This cap closes one end of a small camera's oval case on an indoor robot and helps to hold the case's two half shells together. Taking the shells' end face as datum, their outside is 33 mm high and 24 mm deep, made of arcs of 9.5 mm radius at top and bottom and 20.55 mm at the sides, with ABS walls 1.6 mm thick; the camera's circuit board begins 3.5 mm inside, and a microphone hole of 1.4 mm diameter goes through the front shell's wall with its centre 3 mm inside. Apart from handling it carries no load, nothing passes through it, the whole camera may be 7 mm longer at this end, and 2,000 caps are made a year.

The shells are ABS, so the cap is ABS too and can be cemented without screws. It is moulded and parts at the seam, where the line is hidden against the shells.

A rim 2 mm long enters the case. It fits 0.05 mm inside the wall all round, which centres both shells and leaves a film for cement. It stops 1.5 mm short of the circuit board and 0.3 mm short of the microphone hole, whose near edge is 2.3 mm inside. A rim of 2.5 mm would cover 0.2 mm of the hole, and cement pushed ahead of it could run in. The cement is brushed thinly on the rim, not in the shells, so that any surplus is pushed back to the seam and not on to the hole.

Outside, the cap uses the full 7 mm. Its wall leans in by 0.4 mm over that length so that it leaves the mould, and the outer edge is rounded 1.5 mm for handling. The end has a shallow recess of 0.5 mm.

The inside is hollowed to avoid a solid block that would sink as it cools. This leaves a 1.7 mm floor in the recess and a rim 1.1 mm thick. The inner corner at the floor is rounded 1 mm.

CAD program (CadQuery, mm):

```python
"""Camera end cap. Its seam lies at z = 0."""

from math import atan2, cos, degrees, radians, sin
import cadquery as cq

CAMERA_H = 33
CAMERA_D = 24
CAMERA_WALL = 1.6
CAP_L = 7
CAP_FLOOR, CAP_RECESS = CAP_L - 2.2, 0.5
CAP_FLOOR_R = 1  # inside


def polar(r, angle, about=(0, 0)):
    return about[0] + r * cos(radians(angle)), about[1] + r * sin(radians(angle))


def oval(inset=0, z=0):
    """The camera's section, four arcs: depth along x, height along y."""
    crown = 9.5
    rise, spare = CAMERA_H / 2 - crown, CAMERA_D / 2 - crown
    shift = (rise ** 2 - spare ** 2) / (2 * spare)
    x, y = polar(crown - inset, degrees(atan2(rise, shift)), (0, rise))
    section = cq.Workplane("XY", origin=(0, 0, z)).moveTo(x, -y)
    for s in (1, -1):
        section = (
            section
            .threePointArc((s * (CAMERA_D / 2 - inset), 0), (s * x, s * y))
            .threePointArc((0, s * (CAMERA_H / 2 - inset)), (-s * x, s * y))
        )
    return section.close()


def oval_loft(*stations):
    """Through (z, inset) of the camera's section."""
    wires = [oval(inset, z).val() for z, inset in stations]
    return cq.Workplane(obj=cq.Solid.makeLoft(wires, True))


spigot = CAMERA_WALL + 0.05
cavity = (
    oval_loft((-2.5, spigot + 1.1), (CAP_FLOOR, spigot + 1.3))  # starts beyond the rim
    .faces(">Z").edges().fillet(CAP_FLOOR_R)
)
cap = (
    oval_loft((0, 0), (CAP_L, 0.4))
    .faces(">Z").edges().fillet(1.5)
    .union(oval(spigot).extrude(-2))  # ends short of the microphone hole
    .cut(cavity)
    .cut(oval(3, CAP_L).extrude(-CAP_RECESS))
)

result = cap
```
